The drive pinion of a robot track sits on a gearbox shaft that points down. We need a part that draws it up against the shaft's collar and keeps it and its key there.

From the pinion's lower end face: the shaft, 55 in diameter, ends 1 mm inside, with an M12 centre thread 30 deep. The pinion's teeth reach down to that end face; they are 134 across the roots. Its keyway is 16 wide and reaches 32.7 from the axis. A fixed deck plate lies 23 mm below the end face, and a fixed bar passes 77 mm from the axis.

The teeth are straight, so they give no steady thrust; the pinion is also shrunk on. It reverses all day, in oil and chips. We build 200 a year.

A flat disc with one central screw is enough, because there is no steady axial force.

It is 72 mm in diameter. That bears on the pinion's end face in a ring about 8 mm wide and covers the keyway, whose corners lie 33.7 mm from the axis, so the key can't drop out. The shaft ends 1 mm inside the pinion, so the disc pulls on the pinion and never bottoms on the shaft.

The screw is an M12 x 35 countersunk one, flush with the disc, which leaves nearly 14 mm to the deck. Its countersink is 6.75 mm deep, so I take 9.53 mm plate, with nearly 2.8 mm left under the cone. About 24 mm of thread engages, two diameters.

The screw goes in with thread locker on degreased threads, because the drive reverses all day, and with only 40 N m. That pulls with about 17 kN and bends the disc to some 125 MPa, averaged across its diameter. At the edge of the hole it is about twice that, so a little steel yields there as the screw is tightened, which does no harm under a steady pull. The 80 N m or more that an M12 usually takes would bring the average past the 235 MPa of S235 and dish the disc.

S235 is laser-cut, then drilled and countersunk. Zinc keeps off rust where the oil doesn't reach.

The part in FreeCAD (millimetres):

```python
"""Pinion cap. z = 0 is the pinion's lower end face, and z points down, away from the pinion."""

import FreeCAD as App
import Part
from FreeCAD import Vector

CLEARANCE = {3: 3.4, 4: 4.5, 5: 5.5, 6: 6.6, 8: 9, 10: 11, 12: 13.5, 16: 17.5, 20: 22}
PINION_CAP = (72, 9.53)
PINION_SCREW = 12  # ISO10642

size = PINION_CAP
screw = PINION_SCREW

cap = Part.makeCylinder(size[0] / 2, size[1])
hole = Part.makeCylinder(CLEARANCE[screw] / 2, size[1] + 2, Vector(0, 0, -1))

# 90 degree countersink, open at the outer face
r = 2.25 * screw / 2
sink = Part.makeCone(0, r, r, Vector(0, 0, size[1] - r))

result = cap.cut(hole).cut(sink)
Part.show(result)
```
